This part carries a robot arm on four posts. Origin: the arm's vertical axis, at the part's top face.

Above sits the arm's foot, a flange 110 mm across and 8 mm thick. It has six 5.5 mm holes on a 97 mm circle, the first at 0°, and 5.1 mm holes for two 5 mm dowels on the same circle at 90° and 210°. Inside the foot a round controller board is held at four points on a 38 mm square, with M3 screws. One 5 mm and three 3 mm leads come up to it through the middle.

Below stand four tubes, 22 mm across, at the corners of a 108 × 94 mm rectangle. Long M6 screws run down through them from above, with 10 mm heads.

At worst the arm tilts the part with 120 N m and twists it with 107 N m. The arm must return to the same position after removal. One per robot, 60 robots a year.

Tilt and repeatable position decide this one. I take 10 mm mild steel, laser-cut to 140 × 126 mm, with threads finished in a jig, then zinc-plated. The dowel holes are reamed in the jig after plating, since 8 µm of zinc would narrow them by 0.016 mm.

In the worst direction, across a diagonal, one post takes 120 / 0.143 = 840 N about 23 mm beyond the foot's screws. Over some 46 mm of width that is about 25 MPa.

The thickness also gives the M5 threads two diameters of length, so the foot is screwed from above without nuts. The dowel holes are reamed to 4.98 mm for a press fit, and the dowels bring the arm back to its place. In the foot's 5.1 mm holes they have 0.1 mm of play, which allows 0.14° of turn, or 2 mm at 0.9 m from the axis. So the foot is turned clockwise against its dowels each time before its screws are tightened. The post holes lie outside the foot's flange, so their screw heads stay clear of it. A 24 mm centre hole passes the four leads.

The part in FreeCAD (millimetres):

```python
"""Arm plate."""

import math
import FreeCAD as App
import Part
from FreeCAD import Vector

CLEAR = {2.5: 2.9, 3: 3.4, 4: 4.5, 5: 5.5, 6: 6.6, 8: 9}
GRIP = 0.02  # press fits
FOOT_PCD = 97
FOOT_DOWEL = 5
ARM_PLATE = (140, 126, 10)
ARM_POSTS = (108, 94)
ARM_BOLT = 6
CONTROLLER_HOLES = 38


def angles(count, phase=0.0):
    return [360 * (k + phase) / count for k in range(count)]


def ring_of(r, z, turns):
    """Places on a bolt circle."""
    return [Vector(r * math.cos(math.radians(a)), r * math.sin(math.radians(a)), z) for a in turns]


def grid(dx, dy, z=0.0, centre=(0, 0)):
    return [Vector(centre[0] + sx * dx / 2, centre[1] + sy * dy / 2, z) for sx in (-1, 1) for sy in (-1, 1)]


def drill(places, d, depth):
    """Cutters for like through holes; each place lies on the top face."""
    return [Part.makeCylinder(d / 2, depth + 1, place + Vector(0, 0, 0.5), Vector(0, 0, -1)) for place in places]


FOOT_SCREWS = ring_of(FOOT_PCD / 2, 0, angles(6))
FOOT_DOWELS = ring_of(FOOT_PCD / 2, 0, (90, 210))


def arm_plate_blank():
    length, width, thickness = ARM_PLATE
    plate = Part.makeBox(length, width, thickness, Vector(-length / 2, -width / 2, -thickness))
    corners = [e for e in plate.Edges if e.BoundBox.ZLength > thickness / 2]
    return plate.makeFillet(14, corners)


thickness = ARM_PLATE[2]
holes = drill([Vector(0, 0, 0)], 2 * 12, thickness)
holes += drill(grid(*ARM_POSTS), CLEAR[ARM_BOLT], thickness)
holes += drill(FOOT_SCREWS, 5, thickness)
holes += drill(grid(CONTROLLER_HOLES, CONTROLLER_HOLES), 3, thickness)
holes += drill(FOOT_DOWELS, FOOT_DOWEL - GRIP, thickness)

part = arm_plate_blank()
for hole in holes:
    part = part.cut(hole)

result = part
Part.show(result)
```
